Design the lower half of a clamp that ties a toothed belt to a sliding fork. The belt is an AT10, 25 mm wide, with a 2 mm back, teeth 2.5 mm high and 6.8 mm wide at the root, every 10 mm; its smooth back lies against a flat steel jaw, 65 × 48 mm, with four 5.5 mm holes 40 apart along the belt and 36 across. The plate sits inside the belt loop, where the pulleys' mounting plates reach up to 20 mm below the jaw along its stroke. The pull is 765 N in normal running and 1.9 kN at peak, in both directions. One per vehicle makes 20 a year.

Friction alone should not hold a belt that reverses, so the plate grips it by its teeth. Six grooves, 7 mm wide and 10 apart, share the 1.9 kN peak: about 320 N a tooth, or 5 N/mm² on its flank.

- **Squeeze:** a channel 26 wide and 1.8 deep takes the 2 mm back. When the lands beside it meet the jaw, the belt is pressed by 0.2 mm, however hard the screws are pulled.
- **Tooth depth:** the grooves are 4.6 deep, so the tooth tips stay 0.1 mm free.
- **Screws:** the four holes are tapped M5. They cut into the tooth grooves, so they are opened to 5.5 down to groove depth, and 7.4 mm of whole thread remains.

At 60 × 48 × 12 mm the plate passes 8 mm above the mounting plates. It is milled from 6061-T6, since straight grooves need only plain cutters.

The model, in OpenSCAD:

```openscad
// Belt plate. Squeezes the belt until its two lands meet the jaw, and holds six of its teeth.

$fn = 96;
eps = 0.01;

SIDES = [-1, 1];
CLEAR_5 = 5.5;

// Four points, a by b apart.
function grid(a, b, centre = [0, 0]) =
    [for (i = SIDES, k = SIDES) [centre[0] + i * a / 2, centre[1] + k * b / 2]];

BELT_WIDE = 25;
BELT_BACK = 2;
BELT_TOOTH = 2.5;
JAW = [65, 48, 12];
JAW_SCREWS = grid(40, 36);
BELT_PLATE = [60, JAW[1], 12];
BELT_GROOVE = [BELT_WIDE + 1, BELT_BACK - 0.2];
TOOTH_GROOVE = [7, BELT_BACK + BELT_TOOTH + 0.1];
TOOTH_GROOVES = [-25:10:25];     // for six teeth of the AT10 belt

long = BELT_PLATE[0];
wide = BELT_PLATE[1];
high = BELT_PLATE[2];

module holes(d, spots) {
    for (spot = spots)
        translate(spot) circle(d = d);
}

// A groove in the top face, centred on x.
module groove(x, size, depth) {
    translate([x - size[0] / 2, -size[1] / 2, -depth])
        cube([size[0], size[1], depth + eps]);
}

module drill(d, spots, depth) {
    translate([0, 0, -depth])
        linear_extrude(depth + eps) holes(d, spots);
}

difference() {
    translate([0, 0, -high])
        linear_extrude(high)
            difference() {
                square([long, wide], center = true);
                holes(5, JAW_SCREWS);
            }
    groove(0, [long + 2 * eps, BELT_GROOVE[0]], BELT_GROOVE[1]);
    for (x = TOOTH_GROOVES)
        groove(x, [TOOTH_GROOVE[0], wide + 2 * eps], TOOTH_GROOVE[1]);
    drill(CLEAR_5, JAW_SCREWS, TOOTH_GROOVE[1]);
}
```
